A flat seal is needed between a servomotor's resolver box and its cast lid, 6,000 a year. The box rim is 3.5 mm wide and follows a blunt cross centred on the shaft: 155 mm over the arms, 78 mm across each arm's end, with corners at (53.5, 53.5) between them. Near each of the four lid screws, at (71, −33.5) and its quarter turns, the rim bends inward round a 5 mm radius. Posts on the lid stop it 1.9 mm from the rim. The lid's 3 mm top can bow between screws if the seal pushes too hard. The motor runs hot, the air carries oil mist, and the joint must reach IP64.

Heat and oil mist point to FKM rubber. The part is flat and of one thickness, so a steel-rule die cuts it from sheet with little tooling.

Thickness follows from the fixed gap: 2.5 mm closed to 1.9 mm is a 24% squeeze at the screws. Where the lid bows a little between them, some squeeze still remains. A hardness of about 60 Shore A keeps the push on the lid low; a harder sheet would bow it more.

The strip is 3.5 mm wide, the full width of the rim. It passes inside the screws in four rounded notches, so it has no screw holes that would need sealing. The notches also show the fitter which way up it lies.

CAD program (CadQuery, mm):

```python
"""Lid gasket."""

import math
import cadquery as cq

BOX_TIP = (77.5, 39)
BOX_WAIST = 53.5
BOX_R = 6
BOX_WALL = 3.5
LID_SCREW_AT = (71, -33.5)
NOTCH_R = 5
GASKET_T = 2.5


def outline(points):
    """A closed wire of lines and tangent arcs through these corners (x, y, radius)."""
    places = [cq.Vector(x, y) for x, y, _ in points]
    ends = []
    for before, at, after, (_, _, radius) in zip([places[-1], *places], places, [*places[1:], places[0]], points):
        back, go = (before - at).normalized(), (after - at).normalized()
        reach = radius / math.tan(back.getAngle(go) / 2)
        ends.append(((at + back * reach).toTuple()[:2], (at + go * reach).toTuple()[:2]))
    wire = cq.Workplane("XY").moveTo(*ends[-1][1])
    for start, end in ends:
        wire = wire.lineTo(*start).tangentArcPoint(end, relative=False)
    return wire.close()


def fourfold(points):
    """A quarter of an outline, repeated about the axis."""
    return [(x * c - y * s, x * s + y * c, *rest) for c, s in ((1, 0), (0, 1), (-1, 0), (0, -1)) for x, y, *rest in points]


def rim_points(nose, notch_r):
    """The box's rim, which passes inside the lid's screws, with these radii at the notches' outer and inner corners."""
    tip, side = BOX_TIP
    x, y = LID_SCREW_AT[0] - NOTCH_R, LID_SCREW_AT[1] + NOTCH_R
    flank = side + (tip - x) * (BOX_WAIST - side) / (tip - BOX_WAIST)
    notch = [(x, -flank, nose), (x, y, notch_r), (tip, y, nose)]
    return fourfold([*notch, (tip, side, BOX_R), (BOX_WAIST, BOX_WAIST, BOX_R)])


opening = (
    outline(rim_points(BOX_WALL + 2.5, NOTCH_R - 1.5))
    .offset2D(-BOX_WALL)
    .extrude(GASKET_T)
)
gasket = outline(rim_points(0.5, NOTCH_R)).extrude(GASKET_T).cut(opening)

result = gasket
```
